Rain collects in the carrier's battery pocket and has to leave through the floor of a sealed electronics bay without wetting it. Please design the passage.

Take the datum on the underside of the bay's floor, a level 1.5 mm steel sheet, on the passage's vertical axis. The pocket's floor, 1.9 mm steel, crosses that axis 86.8 mm higher and slopes at 40°. Nothing may stand above the pocket's floor, where it would hold water back, or hang below the bay's floor.

Grit comes with the water, so keep at least 8 mm open. Stay within 20 mm across, as cables pass nearby. There is no load beyond vibration. 600 a year.

A straight steel tube, welded all round at both floors, has no joint inside the bay that could loosen or perish, as a hose and its clips could.

It is 12.7 mm across with a 1.5 mm wall, which leaves a bore of 9.7 mm for grit and is thick enough to weld to the sheets. S235 matches them.

The upper end is mitred at 40° and lies flush with the pocket's floor, so water meets no rim. The lower end is square and flush with the underside. Along its axis the tube measures 86.8 mm, and 92 mm on its long side.

Two saw cuts make the part. It goes in from below after the pocket is in place, and is turned until the mitre matches the slope.

CAD program (OpenSCAD, mm):

```openscad
// Drain pipe.

$fn = 96;

THIN = 1.9;
FRAME_Z = 305;
SILL_Z = 120;
LAND = 3;  // from the lower edges of the carrier's sides up to the underside of the bay's floor
PAN_Z = SILL_Z + LAND;
RAKE = 40;
POCKET_Z = FRAME_Z + THIN;
POCKET_FLOOR_N = -94;
PIPE_D = 12.7;
PIPE_WALL = 1.5;
PIPE_U = -39;

// z of a point given along and across the pocket's slope.
function raked_z(u, n) = POCKET_Z + u * sin(RAKE) + n * cos(RAKE);

PIPE_TOP = raked_z(PIPE_U, POCKET_FLOOR_N);

module pipe() {
    difference() {
        linear_extrude(height = PIPE_TOP - PAN_Z + PIPE_D)
            difference() {
                circle(d = PIPE_D);
                circle(r = PIPE_D / 2 - PIPE_WALL);
            }

        // mitred flush with the pocket's floor
        translate([0, 0, PIPE_TOP - PAN_Z])
            rotate([RAKE, 0, 0])
                translate([-2 * PIPE_D, -2 * PIPE_D, 0])
                    cube([4 * PIPE_D, 4 * PIPE_D, 2 * PIPE_D]);
    }
}

pipe();
```
